Job: the blue lens that closes a toy robot's face window from inside and spreads the light of two small LEDs.

Datum: x from the middle, y backward from the helmet's side seam, z up from the floor.

The helmet's outside is round about an upright axis at y = 0.8, with radius 43.4 mm at z 142, 46.1 at z 157, 45.9 at z 169 and 42.6 at z 183.5. Its wall is 1.6 mm. The window is 72 mm wide, and in the middle runs from z 151.2 to 176.4.

Above the window, two posts of the brow come in through the wall at x = ±19, z 179.6. They are 5 mm across at most and end at y = -31.5, with pilot holes for 2.3 by 8 mm screws. Lens and brow clamp the wall between them.

The LEDs stand on a board whose front is at y = -20. The points of light shouldn't show. Indoor use, falls from 750 mm, 100,000 a year, cheap.

A lens behind a wall is sheltered from most knocks, so I can use clear blue polystyrene, which is cheap and moulds with a bright surface. In an exposed place I'd want something tougher.

The shell is 1.4 mm thick and follows the inside of the helmet with 0.05 mm of gap. It laps the window by 1.8 mm below. Above, it runs on to z 185.6 in the middle, because it must reach round the brow's posts.

There it has two cups, 7.8 mm outside and 5.1 mm inside. Each takes a post's end over a 1.5 mm floor with a 2.5 mm hole, and the screw pulls brow and lens together on the wall. The floors are at y = -31.2, 0.3 mm beyond the posts' ends, and the cups end at y = -29.7. With its floor right at the post's end, a cup would meet the post first, and about 0.1 mm of play would be left at the wall. This way the wall is clamped with about 0.2 mm still free at each post's end. Glue round the lap stops rattle.

Within the window the front carries raised diamonds, 4 by 5 mm in pitch and 0.35 mm high, with grooves between them. Alone they don't hide the two points of light: their tops cover about 65% of the pattern and the grooves' floors the rest, and both run parallel to the inside face, so one looks straight through clear plastic all over. So the inside face behind the window is matt, spark-eroded in the mould to about Ra 3 µm. I reckon the sides of its pits lean about 14°, and polystyrene, with an index of 1.59, turns light by 0.59 of that, some 8°. Over the 20 mm or so from the LEDs, each point becomes a glow about 2 × 20 × tan 8° = 6 mm across, wider than a diamond. The front stays bright. Cups and diamonds all lie along y, so the mould opens in one pull.

The part in CadQuery (millimetres):

```python
"""Visor."""

import math
import cadquery as cq

LEFT, RIGHT = 1, -1  # the robot's own left is +x
HANDS = (RIGHT, LEFT)
WALL = 1.6
DRAFT = 0.7
FAR = 60  # clear of every shell
GAP = 0.05  # between trim and the shell it lies on
CLEAR_D = 2.5
BOSS_D = 4.8
WELL_D = 7.6
WELL_FLOOR = 1.5
DIAMOND_WIDE, DIAMOND_HIGH, DIAMOND_GROOVE, DIAMOND_RISE = 4, 5, 0.6, 0.35
HELMET = [(29.5, 122.3), (37.5, 129.5), (43.4, 142), (46.1, 157), (45.9, 169), (42.6, 183.5), (34.7, 197), (20, 208.3), (0, 213)]
HELMET_SET = 0.8
BROW_POSTS = [(hand * 19, 179.6) for hand in HANDS]
BROW_POST_END = -31.5
CUP_FLOOR = BROW_POST_END + 0.3  # the posts stop short of it, so that the screws clamp the wall
VISOR_TOP = [(0, 176.4), (19, 175.2), (29, 173.6), (36, 171.6)]
VISOR_BOTTOM = [(0, 151.2), (13.2, 151.8), (26, 154.4), (33.6, 158.2), (35.9, 163), (36, 171.6)]
VISOR_T, VISOR_LAP, VISOR_UPPER = 1.4, 1.8, [(0, 185.6), (19, 184.6), (29, 180), (37.6, 173.4)]


def slope(angle):
    return math.tan(math.radians(angle))


def handed(points, hand):
    return [(hand * x, z) for x, z in points]


def across(half):
    """The points of a symmetric curve from right to left, given those from the middle outward."""
    return half[:0:-1] + handed(half, -1)


def band(one, other):
    """A prism along y between two symmetric curves that meet at their ends."""
    return cq.Workplane("XZ").spline(across(one)).spline(across(other)).wire().extrude(FAR)


def diamonds(window, foot):
    """The light-spreading pattern within a window, as prisms along y, in rows from the window's foot upward."""
    size = 1 - DIAMOND_GROOVE * math.hypot(1 / DIAMOND_WIDE, 1 / DIAMOND_HIGH)
    wide, high = size * DIAMOND_WIDE / 2, size * DIAMOND_HIGH / 2
    tile = cq.Workplane("XZ").polyline([(wide, 0), (0, high), (-wide, 0), (0, -high)]).close().extrude(FAR).val()
    columns = int(VISOR_TOP[-1][0] / DIAMOND_WIDE * 2) + 1
    rows = int((VISOR_TOP[0][1] - foot) / DIAMOND_HIGH * 2) + 1
    tiles = [tile.translate(cq.Vector(i * DIAMOND_WIDE / 2, 0, foot + k * DIAMOND_HIGH / 2))
             for i in range(-columns, columns + 1) for k in range(rows + 1) if (i + k) % 2]
    shared = window.intersect(cq.Compound.makeCompound(tiles)).solids().vals()
    return cq.Compound.makeCompound([part for part in shared if part.Volume() > tile.Volume() / 2])


def post(x, z, d, tip):
    """A round post along y, of diameter d at its tip."""
    length = FAR + tip
    return cq.Solid.makeCone(d / 2, d / 2 + length * slope(DRAFT), length, cq.Vector(x, tip, z), cq.Vector(0, -1, 0))


def dome(inset):
    """The bare helmet, a wall's inset inside its skin."""
    profile = cq.Edge.makeSpline([cq.Vector(x, z) for x, z in HELMET], [cq.Vector(1, 0.7).normalized(), cq.Vector(-1, 0)], scale=False)
    points = [profile.positionAt(k / 12) + cq.Vector(0, 0, 1).cross(profile.tangentAt(k / 12)) * inset for k in range(13)]
    return (
        cq.Workplane("YZ", origin=(0, HELMET_SET, 0))
        .spline(points, tangents=[profile.tangentAt(0), profile.tangentAt(1)], scale=False)
        .lineTo(0, points[0].y)
        .close()
        .revolve(360, (0, 0, 0), (0, 1, 0))
    )


def visor_window(grow=0):
    top = [(x + grow * x / VISOR_TOP[-1][0], z + grow) for x, z in VISOR_TOP]
    return band(top, [(x + grow * x / VISOR_TOP[-1][0], z - grow) for x, z in VISOR_BOTTOM[:-1]] + top[-1:])


face = dome(WALL + GAP)
flange = band(VISOR_UPPER, [(x * (1 + VISOR_LAP / 36), z - VISOR_LAP) for x, z in VISOR_BOTTOM[:-1]] + VISOR_UPPER[-1:])
pattern = diamonds(visor_window(-0.4), VISOR_BOTTOM[0][1] + 0.4)

inside = dome(WALL + GAP + VISOR_T)  # this inside face is matt behind the window
for x, z in BROW_POSTS:
    inside = inside.cut(cq.Workplane(obj=post(x, z, WELL_D + 0.2, CUP_FLOOR + WELL_FLOOR)))

visor = face.intersect(flange)
visor = visor.union(face.translate((0, -DIAMOND_RISE, 0)).intersect(pattern))
visor = visor.cut(inside)
for x, z in BROW_POSTS:  # cups for the brow's posts
    visor = visor.cut(cq.Workplane(obj=post(x, z, BOSS_D + 0.3, CUP_FLOOR)))
    visor = visor.cut(cq.Workplane("XZ", origin=(x, -20, z)).circle(CLEAR_D / 2).extrude(FAR - 20))

result = visor
```
